This cover closes the left flank of a bell-shaped robot, round the shoulder. Datum: the robot's axis at the floor; x left, y back, z up.

- Flush with its neighbours: half width 315 at z = 170, 245 at 480, 211 at 800.
- Front cover: the seam passes (104, -298, 175), (122, -249, 470), (179, -166, 640) and (212, -22, 778). Back panel: edge about 160 from the middle. Base band: top edge at 130, with a tab to 152 at the side. Six ribs inside it rise to 141, close behind this cover's lower edge; none stands within 115 of the tab's middle.
- Shoulder: axis through (235, 35, 670), rising 10 degrees outward. A housing 42 across comes through, and the arm turns close to a flat there.
- Four 4.2 mm screws, parallel to that axis, from frame faces at (184, -40, 683), (197, 57, 610), (208, -158, 363) and (208, 144, 363).
- An ultrasonic sensor, M16 with a 20 flange, near (165, -214, 468), square to the skin.
- Seams must not gape when people lean on them. 2,000 a year.

All four screws run parallel to the shoulder axis, so the mould opens along it too, and the bosses draw cleanly. The shell is ABS, 3.5 mm thick, as it is large and gets leaned on.

Long gusseted bosses reach in to the frame's faces, so the screws come from inside and none shows. A flat pad of radius 38 faces the arm, with a hole that clears the housing by about 1.3 all round.

The seams are 0.8 wide. Behind the front seam, up to shoulder height, and behind the back seam the shell carries a lip, 8 long and 1.8 thick, that runs under the next cover with 0.4 of play. A push on that cover then comes to rest on the lip before the seam opens. Radii on both sides of the lip's root spread the bending. The lower edge has no lip: the base band's ribs back it, except over the tab, where about 230 of it has none.

The lip does not catch a push on the shell itself, which takes the lip along. Over most of the front seam's height the nearest screw is about 170 or more away, so only the shell's own stiffness keeps the seam shut there. Above shoulder height the front seam runs on to the back panel without a lip, up to about 250 from the nearest screw, so there a push on either cover meets only stiffness.

Lean on the first shell beside both seams and over the tab, and on the front cover above the lip. If the seams open, the frame needs stops close behind the lips, and above them behind both covers' edges; if the lower edge gives way, the tab needs ribs too.

The sensor sits on a flat sunk 1.5 into the skin, which aims it. Its 16.25 hole is drilled after moulding, because it points away from the mould's pull.

CAD program (CadQuery, mm):

```python
"""Side shell left, in the shoulder's frame: origin on the pad's face, z out along the shoulder axis, x down, y back."""

import math
import cadquery as cq


def sin(degrees):
    return math.sin(math.radians(degrees))


def cos(degrees):
    return math.cos(math.radians(degrees))


SKIN = 3.5  # the large body shells
SKIN_COVE = 2
SEAM = 0.8  # gap between shells
LAP, LAP_T, LAP_GAP = 8, 1.8, 0.4  # lip on the side shells' edges: its reach under the next cover, its thickness and its play
LAP_COVE, LAP_RISE, LAP_SINK = 3, 1.2, 0.05  # radius behind the lip, the least height of its two radii, and how far they run into the wall
BELL = [(20, 282, -283, 283), (100, 305, -306, 306), (170, 315, -316, 316), (240, 308, -314, 311), (320, 289, -305, 296), (400, 265, -293, 276),
        (480, 245, -283, 261), (560, 233, -275, 251), (680, 222, -262, 240), (800, 211, -244, 228), (930, 196, -224, 214)]
FRONT = [(-306, 100, 104, -288, 100), (-316, 170, 104, -298, 170), (-314, 240, 105, -295, 240), (-305, 320, 104, -285, 320),
         (-293, 400, 109, -268, 400), (-282, 475, 122, -249, 470), (-268, 535, 139, -228, 522), (-243, 598, 159, -201, 580),
         (-203, 662, 179, -166, 640), (-156, 722, 197, -123, 688), (-100, 770, 208, -78, 733), (-35, 799, 212, -22, 778),
         (40, 815, 205, 40, 820), (110, 841, 180, 104, 857), (180, 883, 180, 178, 890), (255, 922, 180, 255, 919)]
RAIL = [(104, -290, 110), (104, -298, 175), (105, -295, 240), (104, -285, 320), (109, -269, 398), (122, -249, 470), (139, -228, 522), (159, -201, 580),
        (179, -166, 640), (197, -123, 688), (208, -78, 733), (212, -22, 778), (205, 40, 820), (180, 104, 857), (139, 158, 878), (75, 201, 894), (0, 216, 901)]
BAND = [(272, 20), (292, 50), (305, 95), (311, 130), (314, 160)]  # base band: radius, height
BAND_TOP, TAB_H, TAB_TOP, TAB_FOOT = 130, 22, 56, 84  # its edge, and the raised tab on each side (half lengths)
BACK_W = 160  # half width of the back panel
LEAN = 41  # of the screen, from upright
SCREEN = cq.Plane((0, -209.5, 675), (1, 0, 0), (0, -cos(LEAN), sin(LEAN)))  # the face of the front cover's screen
SHOULDER_RISE = 10  # the shoulder axes point up and out
SHOULDER = cq.Location((235, 35, 670), (0, 1, 0), 90 - SHOULDER_RISE)  # left pad: z out along the axis, x down
PAD_R = 38  # shoulder pad
BELLY_SONAR = (165, -214, 468)
SONAR_THREAD = 16
SONAR_SEAT = 23
BELLY_SINK = 1.5
SENSOR_PLAY = 0.25
BIG = 4.2
ARM_SEAT = -48  # the housing's foot, along the shoulder axis
HOUSING_D = 42
SHEET_T = 3
DECK_Z = 380
DECK_TOP = DECK_Z + SHEET_T
PANEL_LEAN = 6  # the back panel is drawn off at this rise
BACK = cq.Plane((0, 250, DECK_TOP), (-1, 0, 0), (0, cos(PANEL_LEAN), sin(PANEL_LEAN)))
SIDE_SEAT = -80  # the frame's two lower faces, along the shoulder axis
SIDE_SCREWS = [(-22, -75, ARM_SEAT), (52, 22, ARM_SEAT), (298, -193, SIDE_SEAT), (298, 109, SIDE_SEAT)]


def pick(shape, point):
    """The solid that lies nearest to a point."""
    return min(shape.solids().vals(), key=lambda solid: solid.distance(cq.Vertex.makeVertex(*point)))


def nearest(face, point):
    """The point of a face's surface that lies nearest to a point."""
    return face.positionAt(*face.paramAt(point))


def share_at(edge, point):
    """How far along an edge, from 0 to 1, it comes nearest to a point."""
    share, step = 0.5, 0.025
    while step > 1e-8:
        shares = [min(max(share + k * step, 0.0), 1.0) for k in range(-20, 21)]
        share = min(shares, key=lambda t: (edge.positionAt(t) - point).Length)
        step /= 10
    return share


def bell(wall=0):
    return cq.Solid.makeLoft([
        cq.Wire.assembleEdges([cq.Edge.makeEllipse((back - front) / 2 - wall, half - wall, pnt=cq.Vector(0, (front + back) / 2, z),
                                                   dir=cq.Vector(0, 0, 1), xdir=cq.Vector(0, -1, 0))])
        for z, half, front, back in BELL])


def front_poles():
    """The three lines that the poles of the front's arches follow, from the belly up."""
    arches = []
    for y, z, x, foot_y, foot_z in FRONT:
        crown, reach = cq.Vector(0, y, z), (x + 45) / x
        sag = cq.Vector(0, foot_y - y, foot_z - z) * reach ** 2
        half = cq.Vector(x * reach, 0, 0)
        arches.append([crown + sag - half, crown - sag, crown + sag + half])
    shares = [0.0]
    for lower, upper in zip(arches, arches[1:]):
        shares.append(shares[-1] + math.sqrt(sum((b - a).Length ** 2 for a, b in zip(lower, upper))))
    shares = [share / shares[-1] for share in shares]
    return [cq.Edge.makeSpline(list(poles), parameters=shares) for poles in zip(*arches)]


OUTSIDE, INSIDE = bell(), bell(SKIN)
BELL_SKIN = max(OUTSIDE.Faces(), key=lambda face: face.Area())
FRONT_POLES = front_poles()
RAIL_EDGE = cq.Edge.makeSpline([cq.Vector(p) for p in RAIL] + [cq.Vector(-x, y, z) for x, y, z in RAIL[-2::-1]])


def front_face(u, v):
    """Belly and chest as one sheet, which runs on past the seam: its point at u across and v up."""
    left, middle, right = (pole.positionAt(v, mode="parameter") for pole in FRONT_POLES)
    return left * (1 - u) ** 2 + middle * (2 * u * (1 - u)) + right * u ** 2


FRONT_GRID = [(i / 10, j / 30, front_face(i / 10, j / 30)) for i in range(11) for j in range(31)]


def front_normal(point):
    u, v, _ = min(FRONT_GRID, key=lambda node: (node[2] - point).Length)
    step = 1e-4
    for _ in range(20):  # the sheet is curved
        across = (front_face(u + step, v) - front_face(u - step, v)) * (0.5 / step)
        up = (front_face(u, v + step) - front_face(u, v - step)) * (0.5 / step)
        normal = across.cross(up)
        off = point - front_face(u, v)
        u += off.cross(up).dot(normal) / normal.dot(normal)
        v += across.cross(off).dot(normal) / normal.dot(normal)
    normal = normal.normalized()
    return normal if normal.dot(SCREEN.zDir) > 0 else normal * -1


def mitre():
    """A thin ribbon along the seam that parts the front panels from the side shells."""
    sections = []
    for k in range(49):
        at, along = RAIL_EDGE.positionAt(k / 48), RAIL_EDGE.tangentAt(k / 48)
        out = BELL_SKIN.normalAt(at) + front_normal(at)
        out = (out - along * out.dot(along)).normalized()
        sections.append(cq.Workplane(cq.Plane(at - out * 4, out, along)).rect(40, SEAM).val())
    return cq.Solid.makeLoft(sections)


def side_tab(x, grow):
    """The outline of the band's raised tab, across x."""
    foot, top, high = TAB_FOOT + grow + 14, TAB_TOP + grow, BAND_TOP + TAB_H + grow
    points = [(x, -foot, BAND_TOP - 11), (x, foot, BAND_TOP - 11), (x, top, high), (x, -top, high)]
    return cq.Wire.makePolygon([cq.Vector(p) for p in points], close=True)


def back_wedge(grow=0):
    """What the back panel takes of the body: it narrows inward, for draft."""
    return cq.Solid.makeLoft([cq.Workplane(BACK).workplane(offset=z).rect(2 * (BACK_W + grow + z / 25), 1400).val() for z in (-140, 60)], True)


def cove(start, way, side, wall, normal, radius):
    """The arc that leads from a line, which runs that way and looks to that side, into a wall with that normal."""
    radius = max(radius, LAP_RISE / (1 - side.dot(normal)))
    centre = start + side * radius
    centre += way * ((radius - LAP_SINK - (centre - wall).dot(normal)) / way.dot(normal))
    return cq.Edge.makeThreePointArc(*[centre - toward.normalized() * radius for toward in (side, side + normal, normal)])


def lap(shell, first, last):
    """A drafted lip between two points of the left shell's inner edge. It reaches along the mould's pull, under the next cover, and has a radius on each side of its root."""
    edge = min(shell.Edges(), key=lambda edge: edge.distance(first) + edge.distance(last))
    rim, skin = sorted((face for face in shell.Faces() if any(edge.isSame(other) for other in face.Edges())), key=lambda face: face.Area())
    start, end = (share_at(edge, point.Center()) for point in (first, last))
    pull = cq.Vector(0, 0, 1)
    sections = []
    for share in (k / 60 for k in range(61)):
        t = start + (end - start) * share
        at, along = edge.positionAt(t), edge.tangentAt(t) * math.copysign(1, end - start)
        down = pull.cross(along).normalized()
        down = down * math.copysign(1, down.dot(skin.normalAt(at)))
        out = (pull + along * ((share - 0.5) / 5)).normalized()
        tips, roots, heart = [], [], at
        for wall, deep, side, radius in ((rim, 0, -1, SKIN_COVE), (skin, LAP_T, 1, LAP_COVE)):
            way = out + down * (side / 40)
            tips.append(at + down * (LAP_GAP + deep) - way * LAP)
            foot = at
            for _ in range(3):  # the wall is curved
                facing = wall.normalAt(foot)
                normal = (out * facing.dot(out) + down * facing.dot(down)).normalized()
                arc = cove(tips[-1], way, (down * side - out * (1 / 40)).normalized(), foot, normal, radius)
                foot = nearest(wall, arc.endPoint())
            roots.append(arc)
            heart = heart - normal * (SKIN / 2)
        sections.append(cq.Wire.assembleEdges([
            cq.Edge.makeLine(tips[1], tips[0]), cq.Edge.makeLine(tips[0], roots[0].startPoint()), roots[0], cq.Edge.makeLine(roots[0].endPoint(), heart),
            cq.Edge.makeLine(heart, roots[1].endPoint()), roots[1], cq.Edge.makeLine(roots[1].startPoint(), tips[1])]))
    return cq.Solid.makeLoft(sections)


def side_laps(shell):
    """One under the front cover, up to shoulder height, and one under the back panel."""
    def inner(at, way):
        line = cq.Edge.makeLine(at - way * 200, at + way * 200).intersect(INSIDE)
        return into_shoulder(max(line.Vertices(), key=lambda end: end.Center().dot(way)))

    front = [inner(at, BELL_SKIN.normalAt(at) + front_normal(at)) for at in (RAIL_EDGE.positionAt(1 / 48), RAIL_EDGE.positionAt(13 / 48))]
    back = [inner(BACK.toWorldCoords((-BACK_W - SEAM, y, 0)), BACK.zDir + cq.Vector(1 / 25, 0, 0)) for y in (-230, 470)]
    return [lap(shell, *front), lap(shell, *back)]


def into_shoulder(shape):
    """A shape of the robot's frame, as the piece that is placed at the shoulder sees it."""
    return shape.moved(SHOULDER.inverse)


def boss(length, screw):
    """A drafted screw boss with gussets that rises from its seat at z = 0 into the wall; pilot hole 0.8 d."""
    r, pilot, deep = screw * 0.95, screw * 0.4, min(length - 1, screw * 8.5)
    gusset = cq.Workplane(obj=cq.Solid.makeLoft([
        cq.Workplane("XY", origin=(0, 0, 2)).rect(2 * r - 2, 1.4).val(),
        cq.Workplane("XY", origin=(0, 0, length)).rect(2 * r + length / 2, 1.4 + length / 50).val()], True))
    return (
        cq.Workplane(obj=cq.Solid.makeCone(r, r + length / 110, length))
        .union(gusset)
        .union(gusset.rotate((0, 0, 0), (0, 0, 1), 90))
        .cut(cq.Solid.makeCone(pilot, pilot - deep / 110, deep))
    )


def taper(r, length, start=0, draft=1):
    """A cone of radius r at z = start that widens upward by its draft."""
    return cq.Solid.makeCone(r, r + length * sin(draft), length, cq.Vector(0, 0, start))


def belly_sonar():
    """The middle of the sonar's seat, and the way it looks."""
    point = nearest(BELL_SKIN, cq.Vector(BELLY_SONAR))
    normal = BELL_SKIN.normalAt(point)
    return point - normal * BELLY_SINK, normal


def dimple(d, wall=0):
    """A sensor's seat, or with a wall its back. Its flank is so shallow that it draws aslant."""
    point, normal = belly_sonar()
    return cq.Solid.makeCone(d / 2, d / 2 + 16, 4, point - normal * wall, normal)


def side_shell_outside():
    return (
        cq.Workplane(obj=into_shoulder(OUTSIDE))
        .cut(into_shoulder(dimple(SONAR_SEAT)))
        .union(cq.Workplane(obj=cq.Solid.makeCone(PAD_R + 9, PAD_R, 45, cq.Vector(0, 0, -45))))
        .edges(cq.selectors.BoxSelector((-60, -60, -44), (60, 60, -1), boundingbox=True))  # where the pad meets the body
        .fillet(SKIN_COVE)
    )


def side_shell_moulding():
    room = (
        cq.Workplane(obj=into_shoulder(INSIDE))
        .cut(into_shoulder(dimple(SONAR_SEAT, SKIN)))
        .union(cq.Workplane(obj=cq.Solid.makeCone(PAD_R + 9 - SKIN, PAD_R + 0.7 - SKIN, 45 - SKIN, cq.Vector(0, 0, -45))))
        .edges(cq.selectors.BoxSelector((-PAD_R, -PAD_R, -SKIN - 0.5), (PAD_R, PAD_R, -SKIN + 0.5), boundingbox=True))
        .fillet(SKIN_COVE)
    )
    post = boss(46, BIG)
    for screw in SIDE_SCREWS:
        room = room.cut(post.translate(screw))
    shell = (
        side_shell_outside()
        .cut(room)
        .intersect(cq.Workplane(obj=into_shoulder(cq.Solid.makeBox(340, 800, 1000 - (BAND_TOP - 15), cq.Vector(60, -400, BAND_TOP - 15)))))
        .cut(into_shoulder(back_wedge(SEAM)))
        .cut(into_shoulder(cq.Solid.makeCone(BAND[3][0] + 100, BAND[3][0] - 100, 40, cq.Vector(0, 0, BAND_TOP + SEAM - 20))))  # the lower edge rises inward, for draft
        .cut(into_shoulder(cq.Solid.makeLoft([side_tab(280, SEAM + 1.2), side_tab(330, SEAM - 0.4)], True)))
        .cut(into_shoulder(mitre()))
        .cut(taper(HOUSING_D / 2 + 1.5, 8, -6, draft=-2))
    )
    bare = pick(shell, (0, PAD_R - 5, 0))
    return cq.Workplane(obj=bare.fuse(*side_laps(bare)).clean())


def make_side_shell_left():
    point, normal = belly_sonar()
    hole = cq.Solid.makeCylinder((SONAR_THREAD + SENSOR_PLAY) / 2, 10, point - normal * 5, normal)
    return side_shell_moulding().cut(into_shoulder(hole))


result = make_side_shell_left()
```
